When an articulated roller is lifted or trucked, a steel bar pins its two halves straight. The bar's pins sit in forks, and each fork is a pair of these pieces. A machine has three forks, so 180 pieces are needed a year.

Requirements, measured from the pin's axis:

- The pin is 36 mm in diameter and is pushed in by hand, often dirty.
- The flat steel face that carries the fork lies 55 mm away, parallel to the pin.
- The bar is 25.4 mm thick with a round end of 38 mm radius, and swings between the two pieces, which stand 30 mm apart.
- If the steering pushes against the bar, a fork takes 123 kN, half on each piece. The force may act square to the carrying face or along it.
- Outdoors, with mud and stones.

The hard case is force along the carrying face, because it bends the lug about its root. Each lug takes 62 kN at 55 mm, which is 3.4 kN m. I cut the lug from 19 mm S355 plate and let its flanks widen to a 104 mm root. The bending stress there is 3.4 kN m / (19 x 104² / 6) = 99 MPa.

Round the pin the lug has a 42 mm radius. That leaves 23 mm of steel beside the hole, and 62 kN shears two such strips at 71 MPa. The hole is 38 mm, 2 mm over the pin, so a dirty pin still goes in by hand. With that much play a plasma-cut hole is good enough, and no drilling is needed. The root is straight and is welded to its face. One flat shape serves both sides of every fork.

The part in CadQuery (millimetres):

```python
"""Lock lug."""

import math
import cadquery as cq


def sin(a):
    return math.sin(math.radians(a))


def cos(a):
    return math.cos(math.radians(a))


T19 = 19.05
LOCK_REACH = 55
LOCK_EYE = 42
LOCK_HOLE = 38


def eye_outline(radius, reach, half_base):
    """A lug: round about the origin, with flanks that run straight to a base at x = reach."""
    turn = math.degrees(math.atan2(half_base, reach) + math.acos(radius / math.hypot(reach, half_base)))
    x, y = radius * cos(turn), radius * sin(turn)
    return (
        cq.Workplane("XY")
        .moveTo(x, -y)
        .lineTo(reach, -half_base)
        .lineTo(reach, half_base)
        .lineTo(x, y)
        .threePointArc((-radius, 0), (x, -y))
        .close()
    )


result = (
    eye_outline(LOCK_EYE, LOCK_REACH, LOCK_EYE + 10)
    .extrude(T19)
    .cut(cq.Workplane("XY").circle(LOCK_HOLE / 2).extrude(T19))
)
```
